Two posts hold up the tail of a quadcopter's cover, and a soft antenna holder slides over them.

- Foot: a round seat, 0.5 mm deep, in the deck. An M2 x 5 screw comes up through the 1.5 mm of sheet left below.
- Head: the underside of the cover's roof, 22.0 mm above the deck's top face. An M2 x 5 screw comes down through 1.4 mm of plastic.
- The antenna holder's sleeves have a 4.2 mm bore over the full height and must slide on from above.
- Load: part of the craft's weight, 2.2 N, when it lies upside down, and side knocks on the antenna.
- The cover is taken off for repairs, so the upper thread sees regular use.
- 4,000 a year.

Height and bore leave little choice: 22.0 mm plus the 0.5 mm seat makes a post 22.5 mm long, and 4 mm diameter slides through the sleeve with 0.1 mm a side. That leaves 1 mm of wall round an M2 thread.

I turn it from 6061 aluminium. A plastic post of this diameter would soon lose its upper thread.

Each end has a blind thread 6 mm deep. The screws reach in 3.5 and 3.6 mm, so neither bottoms before it clamps. The 10.5 mm between the threads stays solid, which saves drilling and tapping a long M2 hole. It adds little against knocks on the antenna: a 2 mm hole right through would take only 6% off the section's bending stiffness.

Both ends are alike, so it can't be fitted upside down. A 0.3 mm bevel on each rim leads it into the seat and the sleeve over it.

CAD program (build123d, mm):

```python
"""Tail standoff. z = 0 is its foot, on the floor of the seat, 0.5 mm below the deck's top face."""

from build123d import *

M2 = 2
LEAD_IN = 0.3  # bevel on the outer rim of each end
SEAT_DEPTH = 0.5
WALL = 1.4
ROOF = 23.4
STANDOFF_D, STANDOFF_THREAD = 4, 6
TAIL_POST_L = ROOF - WALL + SEAT_DEPTH
UP = (Align.CENTER, Align.CENTER, Align.MIN)
DOWN = (Align.CENTER, Align.CENTER, Align.MAX)
length = TAIL_POST_L
thread = STANDOFF_THREAD

with BuildPart() as post:
    Cylinder(STANDOFF_D / 2, length, align=UP)
    chamfer(post.edges().filter_by(GeomType.CIRCLE), LEAD_IN)
    Cylinder(M2 / 2, thread, align=UP, mode=Mode.SUBTRACT)
    with Locations((0, 0, length)):
        Cylinder(M2 / 2, thread, align=DOWN, mode=Mode.SUBTRACT)

result = post.part
```
